Datum: the side plate's outer face, and the wall on which the robot drives.

- Job: carry the end of a guard rod, hold a sheet housing, and shield that housing's face from knocks.
- Side plate: 8 mm thick, with M6 threads through it 135 and 146 mm above the wall, and a 5 mm dowel at 186 that stands out 8 mm.
- Rod: 16 mm, parallel to the plate, axis 49 mm out and 187 up. Its end has a 14 mm spigot, 7 mm long, with an M6 thread.
- Housing: top face 128 mm up, outer face 48 mm out. Two M5 screws come up through its top, 34 mm out and 20 mm apart.
- Load: 1 kN at the rod, toward or away from the wall.
- Reach no further than 80 mm out, and stay 20 mm above the wall.
- Serves front and rear, left and right: 240 a year.
- Salt spray, bare hands.

Rod, housing and plate meet in three directions, so I mill one solid piece from 6061-T6 plate, then tumble and anodise it. Cutters enter from both sides, front, back and below: five set-ups on a three-axis mill.

It is an upside-down L, 34 mm wide. The arm spans 128 to 204 mm above the wall and reaches 66 mm out. An 18 mm leg runs down the housing's face to 24 mm. Both sides have the same 14 mm rod seat, 8 mm deep. One takes the rod, the other hides its screw's head, so one part fits all four corners.

A slot, 20 wide and 13 deep, lightens the leg and sinks the plate screws' heads. M6 × 60 screws then cross 53 mm of arm and leave 7 mm in the plate.

Pushed toward the wall, 1 kN at 49 mm tips the arm about its lower edge. The farther screw takes 49,000 × 18 / (7² + 18²) = 2.4 kN. The dowel stops the arm from turning.

The outlines of both sides are chamfered 1 mm for hands. The slot's rim has no chamfer; only the tumbling rounds it. The leg also has a 4 mm hole near its foot.

CAD program (CadQuery, mm):

```python
"""Guard bracket."""

import cadquery as cq

PITCH = {3: 0.5, 4: 0.7, 5: 0.8, 6: 1.0, 8: 1.25, 10: 1.5, 12: 1.75, 16: 1.5, 20: 1.5}
CLEARANCE = {3: 3.4, 4: 4.5, 5: 5.5, 6: 6.6, 8: 9, 10: 11}
LEAD_IN = 0.5
OUTER_OUT = 348
HOUSING_OUT = 396
HOUSING_TOP = 128
BRACKET_W = 34
BRACKET_OUT = 414
BRACKET_TOP = 204
BRACKET_LOW = 24
BRACKET_R = 20
BRACKET_CHAMFER = 1
BRACKET_SLOT = (20, 54, 155, 13)  # width, from, to, depth
BRACKET_FOOT_HOLE = (42, 4)  # height, diameter
BRACKET_SCREWS, BRACKET_PIN_Z = (135, 146), 186
HOUSING_SCREW_OUT, HOUSING_SCREW_X = 382, 10
ROD_OUT = 397
ROD_Z = 187
ROD_SPIGOT = 14
ROD_SEAT = 8


def drill(body, plane, origin, points, d, depth):
    return body.copyWorkplane(cq.Workplane(plane, origin=origin)).pushPoints(points).hole(d, depth)


def tap(body, plane, origin, points, m, depth):
    """A blind thread, with its tapping drill three pitches deeper."""
    return (
        body.copyWorkplane(cq.Workplane(plane, origin=origin))
        .pushPoints(points)
        .cboreHole(round(m - PITCH[m], 1), m, depth, depth + 3 * PITCH[m])
    )


def bore(body, plane, origin, points, d, depth):
    """A blind bore with a 45 degree lead-in."""
    return (
        body.copyWorkplane(cq.Workplane(plane, origin=origin))
        .pushPoints(points)
        .cskHole(d, d + 2 * LEAD_IN, 90, depth)
    )


def make_guard_bracket():
    """Its own x points outward from the plate, and its z runs along the robot."""
    out, leg = BRACKET_OUT - OUTER_OUT, HOUSING_OUT - OUTER_OUT
    rod = ROD_OUT - OUTER_OUT
    width, low, high, depth = BRACKET_SLOT

    body = (
        cq.Workplane("XY")
        .polyline([(0, HOUSING_TOP), (leg, HOUSING_TOP), (leg, BRACKET_LOW), (out, BRACKET_LOW), (out, BRACKET_TOP), (0, BRACKET_TOP)])
        .close()
        .extrude(BRACKET_W / 2, both=True)
    )
    for x, y, radius in [(leg, HOUSING_TOP, 5), (out, BRACKET_LOW, 8), (out, BRACKET_TOP, BRACKET_R)]:
        body = body.edges(cq.selectors.NearestToPointSelector((x, y, 0))).fillet(radius)
    body = body.faces("|Z").edges().chamfer(BRACKET_CHAMFER)

    slot = (
        cq.Workplane("YZ", origin=(out, (low + high) / 2, 0))
        .rect(high - low, width)
        .extrude(-depth)
        .edges("|X")
        .fillet(3.5)  # round corners
    )
    body = body.cut(slot)

    body = drill(body, "YZ", (out - depth, 0, 0), [(z, 0) for z in BRACKET_SCREWS], CLEARANCE[6], out)
    body = drill(body, "YZ", (out, 0, 0), [(BRACKET_FOOT_HOLE[0], 0)], BRACKET_FOOT_HOLE[1], out - leg)
    body = drill(body, "ZY", (0, 0, 0), [(0, BRACKET_PIN_Z)], 5, 10)
    body = bore(body, "XY", (0, 0, BRACKET_W / 2), [(rod, ROD_Z)], ROD_SPIGOT, ROD_SEAT)
    body = bore(body, "YX", (0, 0, -BRACKET_W / 2), [(ROD_Z, rod)], ROD_SPIGOT, ROD_SEAT)
    screws = [(HOUSING_SCREW_OUT - OUTER_OUT, s * HOUSING_SCREW_X) for s in (-1, 1)]
    body = tap(body, "XZ", (0, HOUSING_TOP, 0), screws, 5, 11)
    return drill(body, "XY", (0, 0, BRACKET_W / 2), [(rod, ROD_Z)], CLEARANCE[6], BRACKET_W)


result = make_guard_bracket()
```
